- Job: end the travel of the lowest joint in a back-support frame, and lead a control rope into it.
- Datum: the joint's axis; X rearward, Y up, angles counter-clockwise from X.
- Sits between two plates 16 mm apart, on M3 bolts at (11, 19.5), (22, 19.5) and (21.5, 9.5).
- The ratchet is 10 mm wide and 14 mm in radius, but only 13 at the notch's upper end. In standing, its notch runs from -14 to 79 degrees. It may turn 51.4 degrees counter-clockwise and 18.8 back. The cheeks beside it need everything inside 11 mm radius.
- A 0.6 mm rope comes down at X = 16, between two 10 mm rollers on the upper bolts; their sleeves are 4.4 mm long.
- A 15 mm pulley turns at (32.5, 10).
- Load at the forward stop: 40 N m.
- Five a year.

The two limits place the nose: its lower flank at -14 + 51.4 = 37.4 degrees, its upper at 79 - 18.8 = 60.2. That makes it 22.8 degrees wide, or 5 mm at 12.5 mm radius. Its end is cut to 11 mm radius to stay clear of the cheeks.

At the forward stop the ratchet bears between 11 and 14 mm radius: 40,000 / 12.5 = 3.2 kN on 3 x 10 mm, or 107 MPa. 7075-T6 yields near 500 MPa and carries that without a hardened face, and for five pieces it is milled from a block.

The body fills the 16 mm between the plates, so the three bolts work in double shear. Bosses of 3.1 mm radius round the bolts leave 0.4 mm to the pulley. A 4.5 mm slot takes the rollers, with its floor 0.5 mm beneath them, and a 4.2 mm hole lets the rope through without rubbing.

CAD program (build123d, mm):

```python
"""Limiter S1."""

from collections import namedtuple
from math import asin, atan2, copysign, cos, degrees, hypot, radians, sin, tan
from build123d import *

SPINE_RANGES = ((-18.8, 51.4), (-4.2, 25.8), (-6.9, 29.1), (-10, 20))
SPINE_SETS = (19, 4, 4, 19)  # each link's angle in its housing, whole teeth apart
M3_CLOSE = 3.2
DRILL_POINT = 118
UNIT_W = 16
PULLEY_AT = (32.5, 10)
LIMITER_BOLTS = ((11, 19.5), (22, 19.5), (21.5, 9.5))
LIMITER_BOSS = 3.1
RATCHET_R = 14
NOTCH_FROM = -33
NOTCH_TO = 60
NOSE_R = 11
NOTCH_LUG = (13, 75)
ROPE_ENTRY, ROPE_HOLE, ANCHOR_HOLE = 16, 4.2, 1.8  # down through the limiter; ANCHOR_HOLE is only for the top joint's limiter, where the rope ends
FAIRLEAD_W, FAIRLEAD_FLOOR = 4.5, 14  # a slot for two rollers on the limiter's upper bolts
Wrap = namedtuple("Wrap", "x y r")  # a circle that an outline wraps round; r is negative where the outline is hollow
Y = Vector(0, 1, 0)
Z = Vector(0, 0, 1)


def polar(r, angle, about=(0, 0)):
    return about[0] + r * cos(radians(angle)), about[1] + r * sin(radians(angle))


def bearing(a, b):
    return degrees(atan2(b[1] - a[1], b[0] - a[0]))


def apart(a, b):
    return hypot(b[0] - a[0], b[1] - a[1])


def course(nodes, closed):
    """Circles and the headings between them. A node is a corner (x, y), a rounded corner (x, y, r) or a Wrap."""
    circles = [n if isinstance(n, Wrap) else Wrap(n[0], n[1], 0) for n in nodes]
    pairs = zip(circles, circles[1:] + circles[:1] * closed)
    headings = [bearing(a, b) + degrees(asin((a.r - b.r) / apart(a, b))) for a, b in pairs]
    for k, n in enumerate(nodes):
        if len(n) == 3 and not isinstance(n, Wrap):
            turn = (headings[k] - headings[k - 1] + 180) % 360 - 180
            r = copysign(n[2], turn)
            circles[k] = Wrap(*polar(r / cos(radians(turn / 2)), headings[k - 1] + turn / 2 + 90, n), r)
    return circles, headings


def run_of(circles, headings, shift=0):
    """Straights and arcs along a course, shifted to its right."""
    edges, closed = [], len(circles) == len(headings)
    for k, heading in enumerate(headings):
        a, b = circles[k], circles[(k + 1) % len(circles)]
        if a.r and (k or closed):
            turn = copysign((copysign(1, a.r) * (heading - headings[k - 1])) % 360, a.r)
            edges.append(Edge.make_three_point_arc(*(polar(a.r + shift, headings[k - 1] + turn * f - 90, a) for f in (0, 0.5, 1))))
        start, end = polar(a.r + shift, heading - 90, a), polar(b.r + shift, heading - 90, b)
        if apart(start, end) > 1e-6:
            edges.append(Edge.make_line(start, end))
    return edges


def outline(*nodes):
    """The face inside a closed course that runs counter-clockwise."""
    return Face(Wire(run_of(*course(nodes, True))))


def prism(face, start, end, plane=Plane.XY, mode=Mode.ADD):
    """Extrudes a face that is drawn on the plane, between two heights above it."""
    return extrude(plane.offset(start) * face, end - start, dir=plane.z_dir, mode=mode)


def block(xs, ys, zs, mode=Mode.ADD):
    with Locations((min(xs), min(ys), min(zs))):
        Box(*(abs(b - a) for a, b in (xs, ys, zs)), align=(Align.MIN,) * 3, mode=mode)


def lathe(profile, plane=Plane.XY, mode=Mode.ADD):
    """Revolves (radius, height) corners about the plane's Z."""
    section = plane.location * (Plane.XZ * outline(*profile))
    return revolve(section, Axis(plane.origin, plane.z_dir), mode=mode)


def hole(at, along, d, depth, lead=0, far_lead=0, point=False):
    """A hole from a face, with lead-in chamfers; a blind one may end in the drill's point."""
    r = d / 2
    mouth = [(r + lead, 0), (r, lead)] if lead else [(r, 0)]
    end = [(r, depth - far_lead), (r + far_lead, depth)] if far_lead else [(r, depth)]
    lathe([(0, 0), *mouth, *end, (0, depth + point * r / tan(radians(DRILL_POINT / 2)))], Plane(at, z_dir=along), Mode.SUBTRACT)


def pierce(points, d, start, end, lead=0):
    for x, y in points:
        hole((x, y, start), Z, d, end - start, lead, lead)


k = 0

low, high = NOTCH_FROM + SPINE_SETS[k] + SPINE_RANGES[k][1], NOTCH_TO + SPINE_SETS[k] + SPINE_RANGES[k][0]
half, top = UNIT_W / 2, LIMITER_BOLTS[0][1] + LIMITER_BOSS
with BuildPart() as stop:
    bosses = [Wrap(*at, LIMITER_BOSS) for at in LIMITER_BOLTS[::-1]]
    prism(outline((0, 0), (*polar(RATCHET_R + 1.5, low), 2.6), *bosses, (*polar(NOTCH_LUG[0] + 1, high), 2.6)), -half, half)
    Cylinder(NOSE_R, UNIT_W, mode=Mode.SUBTRACT)
    pierce(LIMITER_BOLTS, M3_CLOSE, -half, half)
    if k < 3:
        block((0, PULLEY_AT[0]), (FAIRLEAD_FLOOR, top), (-FAIRLEAD_W / 2, FAIRLEAD_W / 2), Mode.SUBTRACT)
    hole((ROPE_ENTRY, top, 0), -Y, ROPE_HOLE if k < 3 else ANCHOR_HOLE, 30)

result = stop.part
```
